Suction air loaded with concrete dust has to turn from vertical to level between two hoses. Take the point where the two axes cross as datum. Both hoses end in soft cuffs of 32 mm bore that need a straight, round seat: one covers the vertical leg from 66 to 88 mm below the datum, the other the level leg from 67 to 89 mm behind it. The level leg also passes through the wall of a round aluminium guard, between 57 and 60 mm from the vertical axis, and is fixed there in a 33.2 mm hole. It holds up the top of a stretch hose, so the load is small. We build 100 robots a year, with one of these in each.

One bent tube gives a smooth inside with no joint for dust to catch on. It is 32 mm outside, to suit the cuffs, with a 1.5 mm wall.

The bend is as gentle as the cuffs allow. The nearer one starts 66 mm from the corner, so a 64 mm centreline radius, twice the diameter, leaves straight ends of 24 and 25 mm for the 22 mm cuffs. The legs are 88 and 89 mm long. Behind the guard's wall, 7 mm stays free ahead of the cuff for the weld.

The material is 6061, which welds to the aluminium guard. Fully hard tube can crack at this radius, so it is bent in the T4 temper and then aged to T6. Anodising follows welding. Grit will wear the outside of the bend first, and that spot should be checked in service.

CAD program (FreeCAD, mm):

```python
"""Outlet elbow. Its corner is the origin; the level leg points to the front and the other one up.

It is drawn turned over: in the robot, half a turn about x brings the level leg to the rear and the other one down.
"""

import FreeCAD as App
import Part
from FreeCAD import Vector

REAR = Vector(0, 1, 0)
UP = Vector(0, 0, 1)
DECK_Z = 424
CAN_REACH = 150
PIPE_D = 32
PIPE_WALL = 1.5
PIPE_Z = 112
PIPE_R = 64
PIPE_START = 21
OUTLET_Z = 348
STRETCH_Z, HOSE_LAP = (200, 260), 22  # the stretch hose is 50 to 146 long between its cuffs
HOSE_AT = (256, 655)
HOSE_Y = (298, 540)
INLET_TOP = DECK_Z + 42
ELBOW_LEGS = {  # the level and the upright leg of each bent pipe, to the corner
    "Suction pipe": (CAN_REACH - PIPE_START, STRETCH_Z[0] - PIPE_Z),
    "Outlet elbow": (89, OUTLET_Z - STRETCH_Z[1]),
    "Inlet elbow": (HOSE_AT[1] - HOSE_Y[1] + HOSE_LAP, INLET_TOP - OUTLET_Z),
}
name = "Outlet elbow"


def ring(centre, normal):
    """The pipe's cross-section."""
    outer = Part.Face(Part.Wire(Part.makeCircle(PIPE_D / 2, centre, normal)))
    inner = Part.Face(Part.Wire(Part.makeCircle(PIPE_D / 2 - PIPE_WALL, centre, normal)))
    return outer.cut(inner).Faces[0]


level, upright = ELBOW_LEGS[name]
level_leg = ring(Vector(0, -level, 0), REAR).extrude(REAR * (level - PIPE_R))
bend = ring(Vector(0, -PIPE_R, 0), REAR).revolve(Vector(0, -PIPE_R, PIPE_R), Vector(1, 0, 0), 90)
upright_leg = ring(Vector(0, 0, PIPE_R), UP).extrude(UP * (upright - PIPE_R))

result = level_leg.multiFuse([bend, upright_leg]).removeSplitter()
Part.show(result)
```
